A robot's camera turret turns without end round a fixed hollow column, driven by a servo whose pinion walks round a gear on the column's top. Design that gear, 100 a year. The pinion's axis runs 45 mm from the column's, and it must turn twice for each turn of the turret; the peak torque about the column is 7.5 N m. The pinion's teeth are 7 mm wide and begin 1.5 mm below the column's top. The column's top is 30 mm in diameter with an 18 mm bore, and has three M3 threads at 12 mm radius. A circlip round it ends 2.5 mm below the top. A slip ring hangs in the bore: its capsule is 15.5 mm thick, and its 32 mm flange lies on the gear with three M3 screws at 12.5 mm radius. A magnet, 6 mm across and 3 high, must sit flush at 22 mm radius for a position switch, toward the robot's front and, seen from above, 90° clockwise from one of the column's threads. It is dry inside.

Two to one at 45 mm centres means a pitch diameter of 60 mm. Module 1 gives 60 teeth. The peak torque puts 7.5/0.030 = 250 N on a tooth, and with 6.5 of the face's 7 mm in mesh the root sees about 250/(6.5 × 0.42) = 92 MPa. That is far below what 7075-T6 bears, so steel isn't needed. Hard anodising protects the flanks from wear.

A 30.02 mm recess, 2 mm deep, sits over the column's top and centres the teeth. It leaves 0.5 mm above the circlip. The recess and the M3 threads are masked for the anodising: a coat of 0.04 mm grows outward by half its thickness, so it would narrow the recess by 0.04 mm, more than its play on the column. The bore is 16 mm, just clear of the slip ring's capsule.

Three countersunk M3 screws hold the gear down. Their heads must be flush, because the slip ring's flange covers them. Its own three threads lie between them, turned by 60°. The magnet is glued into a 6.1 mm pocket. The blank is turned together with its register and then hobbed, so the teeth run true to the column.

The part in CadQuery (millimetres):

```python
"""Pan gear. Stands still on the column; the turret's pinion walks round it.

z = 0 is its underside, 2 mm below the column's top; -y points to the robot's front.
"""

import math
import cadquery as cq

CLEAR = {3: 3.4, 4: 4.5, 5: 5.5, 6: 6.6, 8: 9}  # clearance holes by thread
SUNK_HEAD = 2.24  # ISO 10642 head, in diameters
LEAD = 0.5  # lead-in chamfer
HUB_BEARING = (30, 47, 12)
BACKLASH = 0.12
COLUMN_BORE = 18
COLUMN_TOP = 202.5
PAN_MODULE, PAN_TEETH, PAN_GEAR_Z, PAN_GEAR_T, PAN_BOLT_R = 1, (30, 60), 200.5, 7, 12
SLIP_BOLT_R = 12.5
INDEX_AT = (0, -22)
INDEX_MAGNET = (6, 3)


def gear_outline(module, teeth):
    """Involute teeth of 20 degrees, one of them on +x."""
    pitch = module * teeth / 2
    base, root, tip = pitch * math.cos(math.radians(20)), pitch - 1.25 * module, pitch + module
    middle = (root + tip) / 2

    def involute(r):
        return math.tan(math.acos(base / r)) - math.acos(base / r)

    def polar(r, turn):
        return r * math.cos(turn), r * math.sin(turn)

    def flank(r, k, side):
        turn = k * math.tau / teeth + side * ((math.pi * module - BACKLASH) / 4 / pitch + involute(pitch) - involute(r))
        return polar(r, turn)

    outline = cq.Workplane("XY").moveTo(*flank(root, 0, -1))
    for k in range(teeth):
        outline = (
            outline
            .threePointArc(flank(middle, k, -1), flank(tip, k, -1))
            .threePointArc(polar(tip, k * math.tau / teeth), flank(tip, k, 1))
            .threePointArc(flank(middle, k, 1), flank(root, k, 1))
            .threePointArc(polar(root, (k + 0.5) * math.tau / teeth), flank(root, (k + 1) % teeth, -1))
        )
    return outline.close()


bore = COLUMN_BORE - 2

gear = gear_outline(PAN_MODULE, PAN_TEETH[1]).extrude(PAN_GEAR_T)

gear = (
    gear.faces("<Z").workplane(origin=(0, 0, 0))
    .circle((HUB_BEARING[0] + 0.02) / 2)
    .cutBlind(-(COLUMN_TOP - PAN_GEAR_Z))
    .faces("<Z").edges(cq.selectors.NearestToPointSelector((0, 0, 0)))
    .chamfer(LEAD)
)

gear = (
    gear.faces(">Z").workplane(origin=(0, 0, PAN_GEAR_T))
    .cskHole(bore, bore + 2 * LEAD, 90)
    .polarArray(PAN_BOLT_R, 0, 360, 3)
    .cskHole(CLEAR[3], SUNK_HEAD * 3, 90)
    .polarArray(SLIP_BOLT_R, 60, 360, 3)
    .hole(3)
    .pushPoints([INDEX_AT])
    .hole(INDEX_MAGNET[0] + 0.1, INDEX_MAGNET[1])
)

result = gear
```
